Inside a hollow hydraulic ram, an eccentric shaft turns at 1,400 rpm. We need the piece that carries its lower needle bearing and keeps the upper ball bearing in place.

Heights run from the top face of the ring gear, upward:

- Ram: 52 mm bore from 5 mm upward; below 5 mm it widens to a 68 mm seat.
- Ball bearing: outer ring 52 mm, its lower face at 74 mm.
- Needle bearing: drawn cup, 47 mm outside, 20 mm long, near the bottom.
- Shaft: 40 mm journal up to 54 mm, 32 mm above that.

The needle bearing carries about 2 kN, turning with the shaft, and 4 kN at the motor's peak. Grease is present and it may reach 115 °C. The piece must come out for service. Twenty a year.

A thin sleeve does both jobs. Turned from C45, it slides into the 52 mm bore with 0.02 mm of play, so it locates well and still comes out by hand.

Its foot is a flange 67.8 mm across and 5 mm thick, which fills the wide seat between the ram's shoulder and the ring gear. That fixes it lengthways. The top ends at 73.9 mm, 0.1 mm short of the ball bearing, so the bearing is kept but not squeezed.

The needle bearing's seat is bored to 46.96 mm, a press fit for the drawn cup, and is 21 mm deep. Above it the bore drops to 45 mm: a 1 mm shoulder stops the cup, and the 40 mm journal keeps 2.5 mm of air all round. The wall at the seat is only 2.5 mm, but the ram's bore backs it. At 4 kN the seat bears 4,000 / (47 x 20) = 4.3 MPa, so it needs no hardening.

The load turns with the shaft, so with nothing to hold it the loose sleeve would creep by 3.14 x 0.02 = 0.06 mm a turn, or 88 mm a minute at 1,400 rpm, and wear the ram's bore. A 3.2 mm hole through the flange, 30 mm from the axis, therefore takes a 3 x 10 mm dowel that stands in the ram's shoulder. The ram's designer is asked for a reamed 3 mm hole there, 6 mm deep. Pressed home, the dowel reaches 4 mm into the 5 mm flange and stays 1 mm clear of the ring gear. The sleeve still comes out by hand. The pin stops the creep but not the 0.02 mm of play, so grease the bore and look for fretting at each service.

CAD program (CadQuery, mm):

```python
"""Bearing sleeve. The top face of the ring gear, from which the brief counts heights, lies at z = -34."""

import cadquery as cq

SLIP = 0.02
PRESS = 0.04
SLEEVE_D = 52
GEAR_SEAT = 68
SLEEVE_SHOULDER = -29
GEAR_TOP = -34
BEARING_Z = 40
BIG_NEEDLE = (40, 47, 20)
LEAD_IN = 0.5
PIN_HOLE = 3.2  # for a 3 x 10 dowel in the ram's shoulder, which keeps the sleeve from turning
PIN_R = 30


def start(d, z, way=-1, c=LEAD_IN):
    """The chamfer at the top of an outside (way -1) or a bore (way 1)."""
    return [(d + 2 * way * c, z), (d, z - c)]


def finish(d, z, way=-1, c=LEAD_IN):
    return [(d, z + c), (d + 2 * way * c, z)]


SLEEVE_OUT = [*start(SLEEVE_D - SLIP, BEARING_Z - 0.1), (SLEEVE_D - SLIP, SLEEVE_SHOULDER), (GEAR_SEAT - 0.2, SLEEVE_SHOULDER), *finish(GEAR_SEAT - 0.2, GEAR_TOP)]
NEEDLE_TOP = GEAR_TOP + 1 + BIG_NEEDLE[2]
SLEEVE_IN = [(BIG_NEEDLE[1] - 2, BEARING_Z - 0.1), (BIG_NEEDLE[1] - 2, NEEDLE_TOP), (BIG_NEEDLE[1] - PRESS, NEEDLE_TOP), *finish(BIG_NEEDLE[1] - PRESS, GEAR_TOP, 1)]

sleeve = (
    cq.Workplane("XZ")
    .polyline([(d / 2, z) for d, z in [*SLEEVE_OUT, *SLEEVE_IN[::-1]]])
    .close()
    .revolve(360, (0, 0, 0), (0, 1, 0))
)
pin_hole = (
    cq.Workplane("XY", origin=(PIN_R, 0, GEAR_TOP))
    .circle(PIN_HOLE / 2)
    .extrude(SLEEVE_SHOULDER - GEAR_TOP)
)

result = sleeve.cut(pin_hole)
```
